- Drives the lift chain of a combat robot from its gearmotor. Two a year.
- The chain is 10B (15.875 mm pitch), 19.6 mm wide over its pins, with plates 14.73 mm high. The ratio needs 11 teeth.
- Datum: the gearmotor's mounting face. Its shaft is 25 mm, with an 8 mm wide key from 6 to 56 mm out.
- The chain's mid-plane is 45 mm out.
- A pilot stands 4 mm proud of the face, inside a 60 mm hole in a 12 mm mounting plate.
- A support bearing begins 59 mm out.
- Worst torque is 258 N m, with a chain pull of about 9 kN, in either direction and with shocks.

The key decides the length. At 258 N m it pushes with 20.6 kN. A pinion as narrow as its teeth, 9.1 mm, would load it to some 750 MPa. I make the hub 52 mm long, so it covers the whole key. Between its round ends the key bears on 42 mm, and the pressure falls to about 164 MPa. It still clears the pilot and the support bearing.

With only 11 teeth the chain's plates dip close to the hub. On both sides of the teeth I turn a neck of 38.5 mm, which leaves about 0.4 mm under the plates. Past the chain the hub grows to 46 mm. That gives an M6 set screw, opposite the key, 10 mm of thread.

The pinion is turned from 42CrMo4 for strength at the teeth and over the keyway. The teeth are then milled and the keyway broached. About 7 mm of steel remains between keyway and tooth root.

The teeth are bevelled by 1.5 mm on both sides. The chain's inner plates have only 0.28 mm of play on each side, and a side left square can catch them.

The part in build123d (millimetres):

```python
"""Lift pinion. Its outer end lies on z = 0."""

import math
from collections import namedtuple
from build123d import *

EDGE = 0.5  # lead-in chamfer
SLIP = 0.04
Key = namedtuple("Key", "w h length shaft hub")  # DIN 6885 A, with the depths of both keyways
LIFT_KEY = Key(8, 7, 63, 4, 3.3)  # the gearmotor's key has this section, but is 50 long
Chain = namedtuple("Chain", "pitch roller inside link pin width height tooth")
CHAIN_10B = Chain(15.875, 10.16, 9.65, 13.28, 5.08, 19.6, 14.73, 9.1)
LIFT_PINION_TEETH = 11
GEARBOX_SHAFT = 25
LIFT_PINION_HUB, LIFT_PINION_NECK, LIFT_PINION_L, LIFT_PINION_SET_AT = 46, 38.5, 52, 37  # the necks clear the chain's plates
LIFT_PINION_ROW = (8.5, 8.5 + CHAIN_10B.tooth)  # its teeth, from its outer end
HIGH = (Align.CENTER, Align.CENTER, Align.MAX)


def polar(r, angle, about=(0, 0)):
    return (about[0] + r * math.cos(math.radians(angle)), about[1] + r * math.sin(math.radians(angle)))


def turned(point, angle, about=(0, 0)):
    return polar(point[1], angle + 90, polar(point[0], angle, about))


def zero_of(function, low, high):
    """Where a rising function passes zero."""
    for _ in range(30):
        middle = (low + high) / 2
        low, high = (low, middle) if function(middle) > 0 else (middle, high)
    return middle


def pitch_radius(chain, teeth):
    return chain.pitch / 2 / math.sin(math.pi / teeth)


def half_section(*corners):
    """A sketch to revolve about z, through corners (diameter, z) or (diameter, z, chamfer)."""
    points, flat = [], [Vector(c[0] / 2, c[1]) for c in corners]
    for k, corner in enumerate(corners):
        here, neighbours = flat[k], (flat[k - 1], flat[(k + 1) % len(flat)])
        points += [here + (other - here).normalized() * corner[2] for other in neighbours] if len(corner) > 2 else [here]
    with BuildSketch(Plane.XZ) as section:
        Polygon(*points, align=None)
    return section.sketch


def holes(d, depth, places):
    """Holes down the z axis of each place."""
    with Locations(*places):
        Cylinder(d / 2, depth, align=HIGH, mode=Mode.SUBTRACT)


def facing(point, way):
    return Location(Plane(point, z_dir=way))


def hub_keyway(key, bore, length, count=1):
    with PolarLocations(0, count):
        Box(bore / 2 + key.hub, key.w, length, align=(Align.MIN, Align.CENTER, Align.MIN), mode=Mode.SUBTRACT)


def tip_diameter(chain, teeth):
    return round(2 * pitch_radius(chain, teeth) + 0.42 * chain.pitch, 1)


def toothed(chain, teeth):
    """A sprocket's outline to ISO 606, with a gap along x."""
    r, tip_r = pitch_radius(chain, teeth), tip_diameter(chain, teeth) / 2
    seat, flank, spread = 0.51 * chain.roller, 0.12 * chain.roller * (teeth + 2), 110 + 45 / teeth
    seat_end, centre = polar(seat, spread, (r, 0)), polar(seat + flank, spread, (r, 0))
    on_flank = lambda t: polar(flank, spread + 180 + t, centre)
    sweep = zero_of(lambda t: math.hypot(*on_flank(t)) - tip_r, 0, 45)
    half = [seat_end, on_flank(sweep / 2), on_flank(sweep)]
    one = [*[(x, -y) for x, y in half[::-1]], (r - seat, 0), *half, polar(tip_r, 180 / teeth)]
    points = [turned(p, 360 * k / teeth) for k in range(teeth) for p in one]
    with BuildSketch() as outline:
        with BuildLine():
            for k in range(0, len(points), 2):
                ThreePointArc(points[k], points[k + 1], points[(k + 2) % len(points)])
        make_face()
    return outline.sketch


def cut_teeth(chain, teeth, z, length):
    with BuildSketch(Plane.XY.offset(z)) as gaps:
        Circle(tip_diameter(chain, teeth) / 2 + 1)
        add(toothed(chain, teeth), mode=Mode.SUBTRACT)
    extrude(gaps.sketch, length, mode=Mode.SUBTRACT)


LIFT_PINION_NECK_TO = LIFT_PINION_ROW[1] + 7

tip, bore, (low, high) = tip_diameter(CHAIN_10B, LIFT_PINION_TEETH), GEARBOX_SHAFT + SLIP / 2, LIFT_PINION_ROW
with BuildPart() as pinion:
    revolve(half_section((bore, 0, EDGE), (LIFT_PINION_NECK, 0, EDGE), (LIFT_PINION_NECK, low), (tip, low, 1.5), (tip, high, 1.5), (LIFT_PINION_NECK, high),
                         (LIFT_PINION_NECK, LIFT_PINION_NECK_TO), (LIFT_PINION_HUB, LIFT_PINION_NECK_TO), (LIFT_PINION_HUB, LIFT_PINION_L, EDGE),
                         (bore, LIFT_PINION_L, EDGE)), Axis.Z)
    cut_teeth(CHAIN_10B, LIFT_PINION_TEETH, low, CHAIN_10B.tooth)
    hub_keyway(LIFT_KEY, GEARBOX_SHAFT, LIFT_PINION_L)
    holes(6, LIFT_PINION_HUB / 2, [facing((-LIFT_PINION_HUB / 2, 0, LIFT_PINION_SET_AT), (-1, 0, 0))])  # M6

result = pinion.part
```
